Where a drone's leg meets its skid, a fitting has to join two carbon tubes, both 18 mm outside and with an outer ply of glass, at right angles; taking the skid's axis as datum, the leg's end stands 12 mm from it, and the skid runs straight through. The leg leans 20° from upright in the plane across the skid, to the left or the right, and a hard landing pushes 255 N up from the skid into it. The ground lies 14 mm below the skid's axis and the fitting should not touch it; it meets mud, rain and grit, the joint is permanent, and 400 are needed a year.

Two tubes crossing at a right angle can be held by one round body, so I turn it from 6061-T6 bar and then mill the cross bore. At 400 a year that is cheaper than a casting with its tool.

The body is 23 mm across, which leaves a wall of 2.45 mm round the leg, and as much under the middle of the skid. Its lower end is a half ball, which keeps it 2.5 mm off the ground at any lean. The lean isn't built in: the fitting turns on the skid before the glue sets, so one part serves left and right.

The leg goes 22 mm deep, onto a floor 3 mm thick above the skid. In a landing the skid bears on the metal and the floor on the leg's end, so the glue isn't what carries the 255 N. Both bores are 18.1 mm, to leave a film of epoxy, and the leg's has a lead-in. Carbon corrodes aluminium where both are wet, so the fitting is anodised, and the tubes touch it with their glass ply. Only the leg's cut end is bare carbon: it gets a thin coat of epoxy, which must cure before the leg is glued in.

The part in FreeCAD (millimetres):

```python
"""Skid tee."""

import FreeCAD as App
import Part
from FreeCAD import Vector

BOND = 0.1  # on diameter, in every bonded socket; the carbon tubes are sold ground to h9
LEAD_IN = 0.5
LEG_D = 18
LEG_START = 12
TEE_D, TEE_TOP = 23, 34


def socket_bore(d, depth):
    """What a bore takes away: its mouth is at the origin, with a lead-in, and it runs along -z."""
    bore = Part.makeCylinder(d / 2, depth - LEAD_IN, Vector(0, 0, -depth))
    lead_in = Part.makeCone(d / 2, d / 2 + LEAD_IN, LEAD_IN, Vector(0, 0, -LEAD_IN))
    return bore.fuse(lead_in)


r = TEE_D / 2
dome = Part.makeSphere(r, Vector(0, 0, 0), Vector(0, 0, 1), -90, 0, 360)
barrel = Part.makeCylinder(r, TEE_TOP - 1)
rim = Part.makeCone(r, r - 1, 1, Vector(0, 0, TEE_TOP - 1))
tee = dome.multiFuse([barrel, rim]).removeSplitter()

leg_bore = socket_bore(LEG_D + BOND, TEE_TOP - LEG_START)
tee = tee.cut(leg_bore.translated(Vector(0, 0, TEE_TOP)))
tee = tee.cut(Part.makeCylinder((LEG_D + BOND) / 2, 2 * TEE_D, Vector(0, -TEE_D, 0), Vector(0, 1, 0)))

result = tee.removeSplitter()
Part.show(result)
```
